- 1,500 a year, one for each welding robot.
- The part carries the robot between two horizontal steel plates. Datum: its own vertical axis, at floor level.
- Lower plate: 500 mm square, centred, upper face at 20 mm.
- Upper plate: underside at 580 mm. It reaches 156 mm back, 254 mm forward and 155 mm to each side.
- All three are to become one permanent structure.
- Tipping moment: about 2.1 kN m in hard work, 3.1 kN m in a crash.
- Stiffness: in hard work the part's bending may move a tool 1,374 mm away by at most 0.1 mm.
- Dusty workshop with weld spatter.

Stiffness decides here, not strength. A 300 mm square tube with 8 mm walls has I = (300⁴ − 284⁴) / 12 = 1.33 × 10⁸ mm⁴. Over 560 mm, 2.1 kN m tilts its top by 2.1 × 10⁶ × 560 / (210,000 × 1.33 × 10⁸) = 0.04 mrad, which is 0.06 mm at the tool. A 200 mm tube with the same wall would give 0.2 mm and fail. Even the crash moment causes only about 3.5 MPa.

The width also suits the upper plate, which overhangs by 5 to 6 mm on three sides and leaves a ledge for a fillet weld.

S235 structural tube needs only two square saw cuts, 560 mm apart. It has no holes or other features, so the accurate faces can be machined on the plate above, after welding.

The model, in build123d:

```python
"""Pedestal column. z = 0 is its lower end, 20 mm above the floor."""

from build123d import *

PEDESTAL_HEIGHT = 600
COLUMN = 300
COLUMN_WALL = 8
COLUMN_CORNER = 16
TOP_PLATE, FLOOR_PLATE = 20, 20
COLUMN_LENGTH = PEDESTAL_HEIGHT - TOP_PLATE - FLOOR_PLATE

with BuildPart() as column:
    with BuildSketch():
        RectangleRounded(COLUMN, COLUMN, COLUMN_CORNER)
        RectangleRounded(COLUMN - 2 * COLUMN_WALL, COLUMN - 2 * COLUMN_WALL, COLUMN_CORNER - COLUMN_WALL, mode=Mode.SUBTRACT)
    extrude(amount=COLUMN_LENGTH)

result = column.part
```
